Needed 1,500 times a year, this seal closes the suction box of a robot's carton gripper, which works at up to 85 kPa below the air outside and is opened now and then for cleaning. It lies between a flat lid and the box's rim, 280 × 410 mm outside and 12 mm wide, and twelve M5 screws pass through the middle of that rim, about 120 mm apart on the long sides. Spacers inside the box stop the lid when it is 1 mm above the rim, so the seal must be tight before then.

The box must open again, so a loose rubber frame is better than sealant. NBR sheet 1.5 mm thick is tight when squeezed by a fifth, to 1.2 mm. That is 0.2 mm before the spacers touch the lid, so the rubber is always loaded first.

The frame covers the whole 12 mm rim, and its opening of 256 × 386 mm leaves the chamber clear. Holes of 5.5 mm keep 3.25 mm of rubber on either side of each screw. The screws also hold the frame in place against the vacuum, so it needs no groove.

A steel-rule die cuts outline, opening and holes in one stroke. At this volume that cheap tool soon pays against knife cutting, and a moulded seal would need a far dearer one.

The model, in CadQuery:

```python
"""Chamber gasket."""

import cadquery as cq

CLEARANCE = {3: 3.4, 4: 4.5, 5: 5.5, 6: 6.6, 8: 9, 10: 11, 12: 13.5, 16: 17.5, 20: 22}


def corners(u, v):
    return (u, v), (-u, v), (-u, -v), (u, -v)


GASKET = 1.5  # free
CHAMBER = (280, 410, 35)
CHAMBER_WALL = 12
CHAMBER_BOLTS = (5, corners(134, 180) + corners(134, 60) + corners(60, 199))  # m, spots


def gasket(outside, opening, bolts):
    """A rubber frame; its outside and its opening are (length, width, corner)"""

    def plate(length, width, corner):
        return cq.Workplane("XY").rect(length, width).extrude(GASKET).edges("|Z").fillet(corner)

    m, spots = bolts
    holes = cq.Workplane("XY").pushPoints(spots).circle(CLEARANCE[m] / 2).extrude(GASKET)
    return plate(*outside).cut(plate(*opening)).cut(holes)


length, width, _ = CHAMBER

result = gasket((length, width, 2), (length - 2 * CHAMBER_WALL, width - 2 * CHAMBER_WALL, 2), CHAMBER_BOLTS)
```
